Warm air from a compressor's cooler leaves upward through an opening in the roof. The opening needs a cover that lets the air out, keeps fingers away, and comes off when the cooler is cleaned or hoisted out. Datum: middle of the opening; mm.

- Roof: flat sheet, opening 840 (x) by 776 (y). Free surface for the cover: 1,000 × 1,000.
- Twelve M8 threads in the roof, evenly spaced round a square of 870.
- Cooler cores under the opening: 680 (x) by 728 (y).
- Two foam strips, 30 wide and 768 long, are glued under the cover along x=±355 and press on the cooler. They need an unbroken surface.
- Air: 5,000 m³/h.
- No opening may pass a 12 mm finger.
- 600 a year, without dedicated press tools.

This is a flat grille, so one sheet of 2 mm DC01 is enough. At 900 × 900 mm it laps the roof by 30 mm in x and 62 mm in y. Twelve 9 mm holes match the M8 threads.

The slots are 11 mm wide, which stops a 12 mm finger, and 88 mm long. Seven columns of 46 give 322 slots with 322 × 88 × 11 = 0.31 m² of free area. The air leaves at 5,000 / 3,600 / 0.31 = 4.5 m/s.

The field of slots measures 676 × 731 mm and so covers the cores but for 2 mm at each end. In x it ends at 338 mm, just short of the foam strips, which begin at 340 mm and stick to plain metal.

The plate is punched, with a standard rectangular tool that makes one slot per stroke. A laser would have to follow 322 × 198 mm = 64 m of slot edge on every plate.

CAD program (FreeCAD, mm):

```python
"""Roof plate."""

import FreeCAD as App
import Part
from FreeCAD import Vector

CLEAR = {3: 3.4, 4: 4.5, 5: 5.5, 6: 6.6, 8: 9, 10: 11, 12: 13.5, 16: 17.5}
FRAME_T = 2
SLOT, SLOT_PITCH = (88, 11), (98, 16)  # air slots
ROOF_VENT = (7, 46)
ROOF_PLATE = 900
ROOF_PLATE_R = 5
ROOF_BOLT_SPAN = 870


def frame_of(w, h):
    """Twelve places round an oblong."""
    return [(w * (i / 3 - 0.5), h * (j / 3 - 0.5)) for i in range(4) for j in range(4) if {i, j} & {0, 3}]


def oblong(w, h, start, end, at=(0, 0)):
    """A box centred on a place, from start to end in height."""
    return Part.makeBox(w, h, end - start, Vector(at[0] - w / 2, at[1] - h / 2, start))


def disc(d, start, end, at=(0, 0)):
    return Part.makeCylinder(d / 2, end - start, Vector(at[0], at[1], start))


ROOF_BOLTS = frame_of(ROOF_BOLT_SPAN, ROOF_BOLT_SPAN)


def air_slots(columns, rows, start, end):
    return [
        oblong(*SLOT, start, end, at=(SLOT_PITCH[0] * (i - (columns - 1) / 2), SLOT_PITCH[1] * (j - (rows - 1) / 2)))
        for i in range(columns)
        for j in range(rows)
    ]


plate = oblong(ROOF_PLATE, ROOF_PLATE, 0, FRAME_T)
corners = [e for e in plate.Edges if e.BoundBox.ZLength > FRAME_T / 2]
plate = plate.makeFillet(ROOF_PLATE_R, corners)

openings = air_slots(*ROOF_VENT, -1, FRAME_T + 1)  # exhaust slots
openings += [disc(CLEAR[8], -1, FRAME_T + 1, b) for b in ROOF_BOLTS]
plate = plate.cut(Part.makeCompound(openings))

result = plate
Part.show(result)
```
